A small quadcopter measures its height partly by air pressure. Gusts from its own propellers get under the lid and disturb the reading. Design a cover that calms the air at the sensor but still lets the pressure through.

The sensor sits on top of the circuit board, within a 4 mm circle. The lowest point of the lid above it is 6.8 mm over the board, and a 6 mm vent in the lid lies 5 mm to one side. Nothing may press hard on the sensor or block its port. The cover must stay put through crashes, though it weighs next to nothing. 3,000 a year.

Air has to pass slowly, which is what open-cell foam does; a solid cap would need a calibrated hole.

A plain disc is enough, 6 mm across and 4 mm thick, cut on a steel-rule die. It reaches 1 mm past the sensor's 4 mm circle all round. That rim takes three small dots of glue on the board. I leave the foam without an adhesive layer, since a film across its face would seal the port.

At 4 mm the disc ends 2.8 mm below the lid's lowest point. The lid therefore never squeezes it on to the sensor.

CAD program (build123d, mm):

```python
"""Barometer foam."""

from build123d import *

BARO_FOAM_D = 6
BARO_FOAM_T = 4
ON_FLOOR = (Align.CENTER, Align.CENTER, Align.MIN)

with BuildPart() as foam:
    Cylinder(BARO_FOAM_D / 2, BARO_FOAM_T, align=ON_FLOOR)

result = foam.part
```
